Two fixed wheels carry most of a pool cleaner's weight, one at each side. The part wanted here holds such a wheel in its well under the tray.

Measured from the well's roof and the wheel's middle:
- a rectangular hole in the roof, 19.1 mm along the axle by 18.3 mm across it, goes 11.5 mm up and is open above;
- the wheel is 40 mm across with a hub 16 mm wide, and its centre lies 24.5 mm below the roof;
- the axle is a 4 mm pin, 24 mm long, with a knurl under its head;
- the well's inner wall is 14.4 mm away along the axle.

The wheel must not turn about the vertical. The worst load is 100 N, with the full cleaner set down on one side. No screws, no grease, pool water. 100,000 a year.

The rectangular hole already stops any turning, so the fork only has to fill it and hold on. Two flat prongs, 18 mm wide and 2 mm thick at the root, stand 18.8 mm apart over their outer faces. Each has a barb 0.75 mm proud that catches above the hole with 0.3 mm to spare. Going in, a prong bends about 0.6 mm over 11.8 mm: 1.5 × 2 × 0.6 / 11.8² = 1.3% strain, which acetal takes.

The load doesn't pass through the prongs. A crown 3 mm thick lies against the roof, with the cheeks straight below it. They are 3 mm thick and 16.6 mm apart, so the hub has 0.6 mm of play. At 50 N each, the axle presses with 4 MPa.

One cheek's hole is 3.92 mm, so that the knurl bites; the other, 4.1 mm, lets the pin slide through. The cheeks narrow toward their rounded feet. The mould parts along the axle's middle, and two slides form the holes.

CAD program (CadQuery, mm):

```python
"""Side fork."""

import math

import cadquery as cq

ROOF_Z = 44.5
SOCKET_Z = 56
WHEEL_D = 40
AXLE_D = 4
CHEEK_X = (8.3, 11.3)
FORK_W = 18
PRONG_X = 9.4
BARB = 0.75

FORK_TOP, FORK_SNAP = ROOF_Z - WHEEL_D / 2, SOCKET_Z - WHEEL_D / 2 + 0.3


def fork_holes(x1=20):
    """The axle is knurled into the cheek at -x, and lies in the other."""
    length = x1 - CHEEK_X[0] + 1
    knurled = cq.Workplane("YZ", origin=(-x1, 0, 0)).circle((AXLE_D - 0.08) / 2).extrude(length)
    loose = cq.Workplane("YZ", origin=(CHEEK_X[0] - 1, 0, 0)).circle((AXLE_D + 0.1) / 2).extrude(length)
    return knurled.union(loose)


def inset(points, d):
    """A counterclockwise polygon with every side moved in by d, its corners kept sharp."""
    inner = []
    for (xa, za), (xp, zp), (xb, zb) in zip(points[-1:] + points[:-1], points, points[1:] + points[:1]):
        a, b = math.hypot(xp - xa, zp - za), math.hypot(xb - xp, zb - zp)
        na, nb = ((za - zp) / a, (xp - xa) / a), ((zp - zb) / b, (xb - xp) / b)
        k = d / (1 + na[0] * nb[0] + na[1] * nb[1])
        inner.append((xp + k * (na[0] + nb[0]), zp + k * (na[1] + nb[1])))
    return inner


def drawn_both_ways(points, width):
    """A profile in x and z, with draft to both sides of y = 0."""
    return (
        cq.Workplane("XZ")
        .polyline(points).close()
        .workplane(offset=width / 2)
        .polyline(inset(points, width / 2 * math.tan(math.radians(0.6)))).close()
        .loft(ruled=True)
        .mirror("XZ", union=True)
    )


def fork(crown_half, prong=()):
    (x0, x1), under = CHEEK_X, FORK_TOP - 3
    half = [(x0, under), (x0, -7), (x1, -7), (x1, under), (crown_half, under), (crown_half, FORK_TOP), *prong]
    side = (
        cq.Workplane("YZ")
        .polyline([(-5, -6), (5, -6), (FORK_W / 2 + 0.5, under - 1), (FORK_W / 2 + 0.5, 60), (-FORK_W / 2 - 0.5, 60), (-FORK_W / 2 - 0.5, under - 1)])
        .close()
        .extrude(30, both=True)
        .edges("|X").edges("<Z").fillet(5)
    )
    return drawn_both_ways(half + [(-x, z) for x, z in half[::-1]], FORK_W).intersect(side).cut(fork_holes())


x = PRONG_X

result = fork(14, [(x, FORK_TOP), (x, FORK_SNAP), (x + BARB, FORK_SNAP), (x + BARB, FORK_SNAP + 0.6), (x - 0.5, FORK_SNAP + 3.5), (x - 1.7, FORK_SNAP + 3.5), (x - 2, FORK_TOP)])
```
